- Keeps a crossed roller bearing in the arm of a tilting milling head. One in each arm, both the same.
- Datum: the tilt axis; z = 0 is the bearing's outer face, z grows outward.
- Bearing: outer ring 175 outside, 158 inside. The inner ring, 157 across, turns.
- Arm's face: z = -0.3, with eight M5 threads on 194.
- In one arm a fixed ring of bore 209 surrounds the part, and a brake covers it at z = 9.7.
- In the other a gear wheel turns over it: recess 212 across, its floor at z = 12.7.
- Axial load from cutting: 8 kN.
- Grease, no coolant. 12 a year.

One shape has to suit both arms, and the brake side is the tighter: 9.7 high and 209 across. I make the ring 9 thick and 208 outside. The gear wheel then clears it by 3.7 above and 2 round the rim.

The bore is 164. It laps the fixed outer ring by 5.5 and stays 3.5 away from the turning inner one. As the arm's face lies 0.3 lower, the ring bears on the bearing alone and really nips it.

Screw heads can't stand proud under a brake. The eight M5 heads sink into counterbores 5 deep, which leaves 4 mm under them. At 10.5 across, the counterbores come within 1.75 of the rim, so the ring could hardly be smaller outside.

Cutting puts 8 kN / 8 = 1 kN on each screw. C45 is turned to size, and the holes are made on the mill.

The model, in build123d:

```python
"""A retainer. Bears on the bearing's outer ring only, which stands proud of the arm.

Here z counts outward from the middle of the head: the bearing's outer face, the brief's z = 0, lies at 147.3.
"""

import math
from build123d import *

THROUGH = 4000                      # deeper than any piece
NIP = 0.3                           # gap under a cap that clamps a bearing
FORK_PAD = 147
RETAINER_PCD = 194
CAP_SCREWS = {3: (5.5, 2.5, 0.5), 4: (7, 3, 0.7), 5: (8.5, 4, 0.8), 6: (10, 5, 1), 8: (13, 6, 1.25), 10: (16, 8, 1.5), 12: (18, 10, 1.75),
              14: (21, 12, 2), 16: (24, 14, 2), 20: (30, 17, 2.5), 24: (36, 19, 3)}
CLEAR = {3: 3.4, 4: 4.5, 5: 5.5, 6: 6.6, 8: 9, 10: 11, 12: 13.5, 14: 15.5, 16: 17.5, 20: 22}
HANGING = (Align.CENTER, Align.CENTER, Align.MAX)


def polar(r, degrees, x=0, y=0):
    return x + r * math.cos(math.radians(degrees)), y + r * math.sin(math.radians(degrees))


def circle(count, d, start=0, x=0, y=0):
    return [polar(d / 2, start + 360 * k / count, x, y) for k in range(count)]


def holes(d, points, face=Plane.XY, depth=None):
    """Holes at points of a face: through all, or so deep."""
    with Locations(face), Locations(*points):
        if depth:
            Cylinder(d / 2, depth, align=HANGING, mode=Mode.SUBTRACT)
        else:
            Hole(d / 2, THROUGH)


def counterbored(size, points, face, sunk, depth=None):
    """Clearance holes for cap screws whose heads lie so far under the face."""
    holes(CLEAR[size], points, face, depth)
    holes(CAP_SCREWS[size][0] + 2, points, face, sunk)


def top(z):
    return Plane.XY.offset(z)


def turned(outline):
    """Revolves an outline of (diameter, z) or (diameter, z, chamfer) about z."""
    points = []
    for k, (d, z, *cut) in enumerate(outline):
        here = Vector(d / 2, z)
        ends = [Vector(p[0] / 2, p[1]) for p in (outline[k - 1], outline[(k + 1) % len(outline)])]
        points += [here + (end - here).normalized() * cut[0] for end in ends] if cut else [here]
    revolve(Plane.XZ * Face(Wire.make_polygon(points)), Axis.Z)


A_RING_X = FORK_PAD + NIP
RETAINER_D = 208
RETAINER_T = 9

high = A_RING_X + RETAINER_T
with BuildPart() as ring:
    turned([(164, A_RING_X, 0.5), (RETAINER_D, A_RING_X, 0.5), (RETAINER_D, high, 0.5), (164, high, 0.5)])
    counterbored(5, circle(8, RETAINER_PCD, 22.5), top(high), 5)

result = ring.part
```
